- Guides one end of a sliding lock pin in a prosthetic knee and holds the plastic shell to the fork plate there. One on each side of the leg.
- Distances from the leg's middle plane: the fork plate lies from 20.5 to 25.5, tapped M14 x 1. The shell's seat lies on it up to 28, with a 14.3 mm hole; outside that the shell has a well 17.3 mm across.
- The pin's end is 9.96 mm in diameter and moves between 30 and 34.5. A fingertip must be able to push it all the way.
- Side load from the pin: 1.1 kN.
- Nothing may stand out beyond about 36 mm, where trousers would catch.
- Rain, sweat, hand tools only.
- 1,000 a year.

One turned bush does both jobs. Its M14 thread fills the 5 mm of fork, and a 17 mm flange bears on the shell's seat at 28 mm. A relief groove behind the flange lets it pull down fully.

The bore is 10 mm across and 10 mm long. Less the chamfers, the pushed-in pin bears on 8.7 mm of it, so 1.1 kN is some 13 MPa on the pin. 7075 carries that, and hard anodising gives the bore a wearing surface without the weight of steel. The sizes drawn are those after anodising: a layer of 0.03 mm takes 0.03 off the bore, and the pin has only 0.04 of play. So the bore is first turned to 10.03, and the thread is cut 0.06 smaller on its pitch diameter.

The face ends at 34 mm. A well 14.5 mm across and 3.5 deep lets the fingertip follow the pin, which stops half a millimetre below the well's floor.

A hexagon would stand in the wearer's way, so two blind holes of 1.6 mm in the well's floor take a pin spanner. The bore's edges are chamfered to lead the pin in.

CAD program (CadQuery, mm):

```python
"""Side fitting."""

import math
import cadquery as cq


def tan(angle):
    return math.tan(math.radians(angle))


LEAD = 0.4  # lead-in chamfers
FRAME_HALF = 20.5
LOCK_END = 10
FITTING_D = 17
FITTING_FACE = 34
FITTING_THREAD = 14
FITTING_SEAT = 28
FINGER_WELL = (14.5, 3.5)
FITTING_PIN_R = 6.3
SPANNER_HOLE = 1.6


def lathe_section(*points):
    """Half a turned section through points (r, z)."""
    return cq.Workplane("XZ").polyline(points).close()


def blind_hole(d, depth, point=118):
    """What a drill takes out below z = 0."""
    section = lathe_section((0, 0), (0, -depth - d / 2 / tan(point / 2)), (d / 2, -depth), (d / 2, 0))
    return section.revolve(360, (0, 0, 0), (0, 1, 0))


def side_fitting_section():
    bore, thread, r, well, floor = LOCK_END / 2, FITTING_THREAD / 2, FITTING_D / 2, FINGER_WELL[0] / 2, FITTING_FACE - FINGER_WELL[1]
    return ((bore + LEAD, FRAME_HALF), (thread - 0.6, FRAME_HALF), (thread, FRAME_HALF + 0.6), (thread, FITTING_SEAT - 2), (thread - 0.7, FITTING_SEAT - 2), (thread - 0.7, FITTING_SEAT),
            (r, FITTING_SEAT), (r, FITTING_FACE - LEAD), (r - LEAD, FITTING_FACE), (well, FITTING_FACE), (well, floor), (bore + LEAD, floor), (bore, floor - LEAD),
            (bore, FRAME_HALF + LEAD))


FITTING_PINS = [(way * FITTING_PIN_R, 0, FITTING_FACE - FINGER_WELL[1]) for way in (1, -1)]

part = lathe_section(*side_fitting_section()).revolve(360, (0, 0, 0), (0, 1, 0))
for pin in FITTING_PINS:
    part = part.cut(blind_hole(SPANNER_HOLE, SPANNER_HOLE).translate(pin))  # for a pin spanner

result = part
```
